The tip of a syringe pump's plunger guides the rod and carries its seal.

What it meets:
- A reamed steel bore of 12 mm, narrowing to 11.8 mm over the last 0.6 mm above its flat floor.
- An O-ring of 8.5 x 2 mm, to be squeezed by about 15 %.
- A rod with an M4 stud that enters 8.2 mm. A washer of 9 mm outside and 4.3 mm inside diameter lies between the rod and the tip's rear face.

At the end of the stroke the rear face stands 15.4 mm above the floor, and the front must come within 0.5 mm of the floor without touching, to drive out air. Pressure reaches 35 bar, or 400 N on the tip, for a moment when the outlet is blocked. It works in oil from 20 to 70 °C, sliding thousands of times a day without scoring the bore, and is washed in alcohol. Needed: 300 a year.

PTFE slides on steel without scoring it and is indifferent to oil and alcohol. It also grows with heat: from 20 to 70 °C about 0.08 mm on this diameter, against 0.01 mm for the bore. I therefore turn it to 11.88 mm, which leaves about 0.05 mm when hot.

At 15 mm long it stops 0.4 mm above the floor. The 0.4 mm chamfer on its front edge keeps it clear of the narrower 11.8 mm end.

The seal's groove starts 2 mm from the front, is 2.7 mm wide and has an 8.6 mm root. In a 12 mm bore that leaves 1.7 mm for the 2 mm cord, a squeeze of 15 %.

The M4 thread is 9.5 mm deep and ends 0.8 mm behind the groove; its core hole runs on under the groove and leaves a wall of 2.6 mm there. The washer spreads 400 N over 49 mm², or 8 MPa, which the soft material should bear only for the moment of a blockage. Groove and thread are cut in one chucking, so they run true to each other.

CAD program (CadQuery, mm):

```python
"""Plunger tip."""

import cadquery as cq

PUMP_BORE = 12
TIP_D = PUMP_BORE - 0.12
TIP_L = 15
SEAL_FROM = 2
SEAL_ROOT = 8.6
SEAL_W = 2.7
PLUNGER_M = 4
TIP_STUD = 9
COARSE = {3: 0.5, 4: 0.7, 5: 0.8, 6: 1, 8: 1.25}


def turned(*outline):
    """The solid of an outline (diameter, z) about z."""
    return (
        cq.Workplane("XZ")
        .polyline([(d / 2, z) for d, z in outline])
        .close()
        .revolve(360, (0, 0), (0, 1))
    )


def tap(body, m, depth):
    """Blind threads, with the core hole three pitches deeper."""
    core = round(m - COARSE[m], 1)
    return (
        body.faces(">Z").workplane(origin=(0, 0, 0)).hole(m, depth)
        .faces(">Z").workplane(origin=(0, 0, 0)).hole(core, depth + 3 * COARSE[m])
    )


tip = turned(
    (0, 0), (TIP_D - 0.8, 0), (TIP_D, 0.4), (TIP_D, SEAL_FROM),
    (SEAL_ROOT, SEAL_FROM), (SEAL_ROOT, SEAL_FROM + SEAL_W), (TIP_D, SEAL_FROM + SEAL_W),
    (TIP_D, TIP_L - 0.4), (TIP_D - 0.8, TIP_L), (0, TIP_L),
)
tip = tap(tip, PLUNGER_M, TIP_STUD + 0.5)

result = tip
```
